Each door of a sideboard is opened by a ring that hangs from a post; three fingers must fit through it. Its pivot is a horizontal 6 mm pin, 21.5 mm in front of the door, that turns in the post and is held fast in the ring. The post is 13 mm wide. Behind the pivot it has shoulders 23 mm wide, whose nearest edge lies 5 mm behind and 3.5 mm below the pivot axis. From that edge they slope up and back at 45 degrees, to the height of the axis. The user swings the ring out by at least 90 degrees and pulls with about 17 N; let go from any position, it must fall back and hang plumb. It is handled daily indoors. Four doors per cabinet bring the need to 1,200 a year.

Brass suits a part that is handled daily, and its weight, about 0.3 kg here, brings the ring back. At 1,200 a year I have it investment cast, then drilled and brushed.

The ring is 92 mm wide and 105.5 mm high, with an 11 mm square section and 1 mm edges. That leaves 70 mm inside for the fingers. The straight top bar is parted by 13.6 mm, so it has 0.3 mm of play on each side of the post.

The shoulders' edge lies 6.1 mm from the pivot. Beside the post I round the bar's back to a 5.2 mm radius, so it passes. The front corners reach about 7.4 mm and strike the shoulders at 142 degrees, short of upright, so the ring can't stay up.

One 6 mm hole is drilled from the right, through that half of the bar and 10 mm into the other, which keeps both in line.

The part in FreeCAD (millimetres):

```python
"""Ring. A circle with two tangents up to the straight top bar, which is parted for the post."""

from math import acos, atan2, cos, hypot, sin
import FreeCAD as App
import Part
from FreeCAD import Vector

RING_R, RING_TOP, RING_DROP, BAR, BAR_R = 46, 75, 54, 11, 1  # outer radius, top bar, pivot above the circle's centre, section, edges
POST = (13, 28, 14)
RING_PLAY = 0.3
SEAT = (23, 16.5, 7)
PIN_D = 6
PIN_X = -16
LEAN = atan2(RING_DROP + BAR / 2, RING_TOP / 2) - acos(RING_R / hypot(RING_DROP + BAR / 2, RING_TOP / 2))  # of the ring's sides
drilled = True


def outline(inset):
    """The ring's outline, moved inwards by inset, as a solid of the bar's thickness."""
    r, top = RING_R - inset, BAR / 2 - inset
    x, z = r * cos(LEAN), r * sin(LEAN) - RING_DROP
    corner = (r - (top + RING_DROP) * sin(LEAN)) / cos(LEAN)
    y = -BAR / 2
    start, end = Vector(x, y, z), Vector(-x, y, z)
    sides = Part.makePolygon([start, Vector(corner, y, top), Vector(-corner, y, top), end])
    arc = Part.Arc(end, Vector(0, y, -RING_DROP - r), start).toShape()
    return Part.Face(Part.Wire(sides.Edges + [arc])).extrude(Vector(0, BAR, 0))


ring = outline(0).cut(outline(BAR))
# all edges of the front and back, and the corners at both ends of the top bar
edges = [e for e in ring.Edges if abs(e.CenterOfMass.y) > BAR / 4 or e.CenterOfMass.z > -BAR]
ring = ring.makeFillet(BAR_R, edges)
gap = POST[0] + 2 * RING_PLAY
ring = ring.cut(Part.makeBox(gap, 2 * BAR, 2 * BAR, Vector(-gap / 2, -BAR, -BAR)))

# beside the post the bar's back is round and passes the shoulders; its front edge stops on them
shoulder = SEAT[0] / 2 + 2 * RING_PLAY
back = Part.makeBox(2 * shoulder, BAR, 2 * BAR, Vector(-shoulder, 0, -BAR)).cut(
    Part.makeCylinder(BAR / 2 - RING_PLAY, 2 * shoulder, Vector(-shoulder, 0, 0), Vector(1, 0, 0))
)
ring = ring.cut(back)

if drilled:
    ring = ring.cut(
        Part.makeCylinder(PIN_D / 2, RING_R - PIN_X + 1, Vector(PIN_X - 1, 0, 0), Vector(1, 0, 0))
    )

result = ring
Part.show(result)
```
